In our reel's tension lock, a toothed wheel must turn with the shaft yet slide 1.8 mm along it when the worker pulls the knob. Design the piece that joins them.

It sits on a square of the shaft, 8.8 mm across flats on an 11 mm journal and 3.2 mm long; a cap stands 0.2 mm above. The wheel is a steel disc, 39 mm across and 5.5 thick, that can have a pocket of any outline up to 3.9 deep. Keep clear of its four fixing holes, up to 4.5 mm wide, which lie on radius 15.7 at 45° to the shaft's flats.

Torque is 2.64 N m while the wheel slides and 3.76 N m at worst. A spring of about 47 N must push the wheel back under the 2.6 N m, so friction matters. The joint is greased for life. Make 20,000 a year.

Friction falls as the torque is taken further out. Sliding on the shaft's own square, whose flats reach only 3.3 mm to each side of their middle, the wheel would feel 2640 / 3.3 = 800 N. Two arms, 35 mm over their tips, bring that down to 2640 / 17.5 = 151 N. The 47 N spring then wins up to a friction of 0.31, which greased steel stays under.

The arms run between the fixing holes and leave the wheel a rim of 1.8 mm round its pocket. They are 5 mm wide. At 3.8 N m each tip carries 107 N, which bends the arm at the 15.5 mm hub with about 80 MPa.

The piece is a flat profile, 3.2 mm thick, with a 9 mm square hole whose corners follow the round journal. Pressing, sintering and hardening give that outline with no cutting.

CAD program (build123d, mm):

```python
"""Lock driver."""

from build123d import *

PLAY = 0.2
DRIVER_L, DRIVER_W, DRIVER_HUB, DRIVER_T = 35, 5, 15.5, 3.2
JOURNAL_D = 11
SQUARE_AF = 9


def driver_outline(play, z):
    """A hub with two arms."""
    with BuildSketch(Plane.XY.offset(z)) as outline:
        Circle(DRIVER_HUB / 2 + play)
        Rectangle(DRIVER_L + 2 * play, DRIVER_W + 2 * play)
        fillet(outline.vertices(), 0.6)
    return outline.sketch


with BuildPart() as driver:
    extrude(driver_outline(0, 0), DRIVER_T)
    with BuildSketch():
        Circle((JOURNAL_D + PLAY) / 2)
        Rectangle(SQUARE_AF, SQUARE_AF, mode=Mode.INTERSECT)
    extrude(amount=DRIVER_T, mode=Mode.SUBTRACT)

result = driver.part
```
